Please design the sheet that insulates the earthed steel end plate from the live terminal plate below it. Datum: stack axis, x right, y back, mm.

The steel plate is 85 square, corners R4. The terminal plate is 83 square, with a lug at the back centred on x = −14. The lug's flanks run in at 45° to an R7 tip round an M6 hole at (−14, 53), which carries a 12 mm washer. Twelve sleeves, 7 in diameter, pass at (±35.5, ±14), (±14, ±35.5) and (±33.5, ±33.5). Their holes are 7.4 in both plates, and the steel's flare to 10.4 at the sheet.

Three O-rings, 6 × 3, sit in the steel plate at (±34.5, 0) and (0, −34.5), in seats 12 wide and 1.8 deep, which flare to 13.6 at the sheet. They must seal on the terminal plate, squeezed 20 to 25%.

Supply is 74 V, dry test 500 V. Surface path: at least 2 at the rim and 3.5 at the lug. Clamp 31 kN, 75 °C. 200 a year.

The sheet is polyester film, laser cut, since the job is a flat outline with holes.

Its thickness also sets the O-rings' squeeze. At 0.5 mm the room is 1.8 + 0.5 = 2.3 mm, and a 3 mm cord is squeezed 23%. Three 12 mm holes let the rings through to seal straight on the terminal plate, with no joint against the film.

The outline is 86 mm square, 0.5 proud of the steel plate all round. From the terminal plate's edge the surface path is 1.5 along the film, 0.5 over its edge and 0.7 back, as the steel's edge is broken by 0.2: 2.7 mm.

The lug crosses that rim, so a tongue follows it 3 mm further out and 2.5 past its flanks. The path there is 0.5 + 3.7 = 4.2 mm. The tongue ends at y = 46, 1 mm short of the washer.

The sleeve holes are 7.4 mm, which leaves 0.2 all round. As the steel's holes flare, the surface path there is 0.5 + 1.5 = 2 mm. Round the O-rings it is 0.5 + 0.8 = 1.3 mm, on their dry, enclosed side.

The part in OpenSCAD (millimetres):

```openscad
// Top insulator. The port O-rings stand in its three wide holes and seal straight onto the terminal plate.

$fn = 96;

SIDE = 85;
CORNER_R = 4;  // end plates, and the sheets under them
INSULATOR_T = 0.5;
INSULATOR_LIP = 0.5;  // with the terminal plate set back, the way from live to earthed metal is 2.7
// an insulator runs on along its lug, and past the flanks: 4.2 of creepage there, and 1 short of the M6 washer
TONGUE_L = 3;
TONGUE_MARGIN = 2.5;
TONGUE_R = 1;
// two along each side
ROD_OUT = 35.5;
ROD_ASIDE = 14;
ROD_CORNER = 33.5;  // two on each diagonal
SLEEVE_HOLE = 7.4;
WATER_IN = 0;
WATER_OUT = 180;
HYDROGEN = 270;
WAYS = [WATER_IN, WATER_OUT, HYDROGEN];
WAY_OUT = 34.5;
LUG_OUT = 53;
LUG_ASIDE = 14;
LUG_R = 7;
// lines the passage: wetted steel ends 2.3 from the terminal plate
PORT_RING_ID = 6;
PORT_RING_CORD = 3;
RING_SEAT_D = PORT_RING_ID + 2 * PORT_RING_CORD;
QUARTERS = [0, 90, 180, 270];
eps = 0.01;

// Places at these angles about the stack's axis, each with its x pointing outward.
module around(angles, out, aside = 0) {
    for (angle = angles)
        rotate(angle) translate([out, aside]) children();
}

// A rounded rectangle, grown all round.
module oblong(size, radius, grow = 0) {
    offset(r = radius + grow)
        square([size[0] - 2 * radius, size[1] - 2 * radius], center = true);
}

module rod_holes(hole_d) {
    around(QUARTERS, ROD_OUT, -ROD_ASIDE) circle(d = hole_d);
    around(QUARTERS, ROD_OUT, ROD_ASIDE) circle(d = hole_d);
    around(QUARTERS, ROD_CORNER, ROD_CORNER) circle(d = hole_d);
}

// Proud of the end plates' edges, with a tongue where the lug crosses them.
module insulator_outline(lug_x) {
    edge = SIDE / 2 + INSULATOR_LIP;
    half = LUG_OUT + (LUG_R + TONGUE_MARGIN) * sqrt(2) - edge;
    corners = [
        for (c = [[-1, -eps], [1, -eps], [1, TONGUE_L], [-1, TONGUE_L]])
            [lug_x + c[0] * (half - c[1]), edge + c[1]]
    ];
    difference() {
        // round the tongue's tips, then its roots
        offset(r = -TONGUE_R) offset(delta = TONGUE_R)
            offset(r = TONGUE_R) offset(delta = -TONGUE_R)
                union() {
                    oblong([SIDE, SIDE], CORNER_R, INSULATOR_LIP);
                    polygon(corners);
                }
        rod_holes(SLEEVE_HOLE);
    }
}

linear_extrude(INSULATOR_T)
    difference() {
        insulator_outline(-LUG_ASIDE);
        around(WAYS, WAY_OUT) circle(d = RING_SEAT_D);
    }
```
